A stack of 47.8 mm of these sheets forms both the magnetic circuit and the visible middle of a four-pole servo motor running at up to 133 Hz. The rotor is 55.8 mm across and needs a 0.6 mm gap. Each of 18 slots holds 62 wires of 0.63 mm in two layers, inside 0.25 mm insulation, and the wires are fed in from the bore. The housings at both ends are 89 mm square with 59 mm flats and corner notches of 6 mm radius. Laser seams along the notches join the sheets to each other and to a 1.5 mm steel end plate at either end, cut to the same outline. Four M5 screws pass at (±39, ±24) from the axis and a 4 mm dowel at (24, 39). About 564,000 sheets a year.

At 133 Hz ordinary 0.5 mm M400-50A is thin enough, and more than half a million sheets a year pay for a progressive die that cuts holes, slots, bore and blank.

The bore is 57 mm. The teeth are parallel, 4.4 mm wide, so they carry the same flux density along their length and the slots widen outward from 6 to 8.5 mm. Each slot has about 52 mm²; 62 wires take 19 mm² of copper, a fill of 37%, which can still be fed in by hand or machine through the 2.2 mm mouth.

The slots end 36.8 mm from the axis, leaving a little over 7 mm of yoke at the notches. The M5 holes are 5.5 mm, the dowel's 4.2. A shallow groove marks the top edge; together with the single dowel hole to one side of it, it shows which way a sheet lies, so burrs all face one way in the stack.

The model, in CadQuery:

```python
"""Stator lamination."""

import math
import cadquery as cq

FRAME = 89
FLAT = 59  # width of each side between the notches
NOTCH_R = 6
EDGE_R = 1.2
EAR_ACROSS, EAR_OUT = 24, 39  # every lengthwise screw and dowel stands in an ear beside a notch
TIE_SPOTS = [(i * EAR_OUT, j * EAR_ACROSS) for i in (1, -1) for j in (1, -1)]
COVER_SPOTS = [(i * EAR_ACROSS, j * EAR_OUT) for i in (1, -1) for j in (1, -1)]
DOWEL_SPOT = COVER_SPOTS[0]  # one dowel clocks each housing on the stack
TIE_HOLE = 5.5
SHEET_T = 0.5
GROOVE_R, GROOVE_DEEP = 2, 0.7  # along the top of the stack; it shows which way a sheet lies
SLOTS = 18
SLOT_ANGLE = 360 / SLOTS
BORE_D = 57
TOOTH_W = 4.4
SLOT_MOUTH, SLOT_TOP, SLOT_FLOOR, SLOT_TOP_R, SLOT_R = 2.2, 29.6, 36.8, 0.3, 1  # the yoke is 7.3 at its necks and carries 1.7 T
STACK_DOWEL_HOLE = 4.2


def slope(degrees):
    return math.tan(math.radians(degrees))


def frame_outline():
    """The square with four rounded notches that housings, stack and cover share."""
    inner = FLAT / 2 + 1
    return (
        cq.Workplane("XY")
        .rect(FRAME, FLAT)
        .extrude(SHEET_T)
        .union(cq.Workplane("XY").rect(FLAT, FRAME).extrude(SHEET_T))
        .edges("|Z")
        .edges(cq.selectors.BoxSelector((-inner, -inner, -1), (inner, inner, SHEET_T + 1)))
        .fillet(NOTCH_R)
        .edges("|Z and (>X or <X or >Y or <Y)")
        .fillet(EDGE_R)
    )


def slot_half(reach):
    """Half the width of the slot that lies along x, between parallel teeth."""
    return reach * slope(SLOT_ANGLE / 2) - TOOTH_W / 2 / math.cos(math.radians(SLOT_ANGLE / 2))


def slot_outline(near, far, near_r, far_r):
    """The slot between two radii, with the corners at either end rounded."""
    return (
        cq.Workplane("XY")
        .polyline([(reach, side * slot_half(reach)) for reach, side in ((near, -1), (far, -1), (far, 1), (near, 1))])
        .close()
        .extrude(SHEET_T)
        .edges("|Z and <X")
        .fillet(near_r)
        .edges("|Z and >X")
        .fillet(far_r)
    )


def stack_outline():
    """The rim and the holes that sheets and end plates share."""
    return (
        frame_outline()
        .pushPoints([(0, FRAME / 2 + GROOVE_R - GROOVE_DEEP)])
        .circle(GROOVE_R)
        .cutBlind(SHEET_T)
        .pushPoints(TIE_SPOTS)
        .circle(TIE_HOLE / 2)
        .cutBlind(SHEET_T)
        .pushPoints([DOWEL_SPOT])
        .circle(STACK_DOWEL_HOLE / 2)
        .cutBlind(SHEET_T)
    )


sheet = stack_outline().pushPoints([(0, 0)]).circle(BORE_D / 2).cutBlind(SHEET_T)

mouth = cq.Workplane("XY").center(SLOT_TOP, 0).rect(4, SLOT_MOUTH).extrude(SHEET_T)
slot = slot_outline(SLOT_TOP, SLOT_FLOOR, SLOT_TOP_R, SLOT_R).union(mouth)
for i in range(SLOTS):
    sheet = sheet.cut(slot.rotate((0, 0, 0), (0, 0, 1), i * SLOT_ANGLE))

result = sheet
```
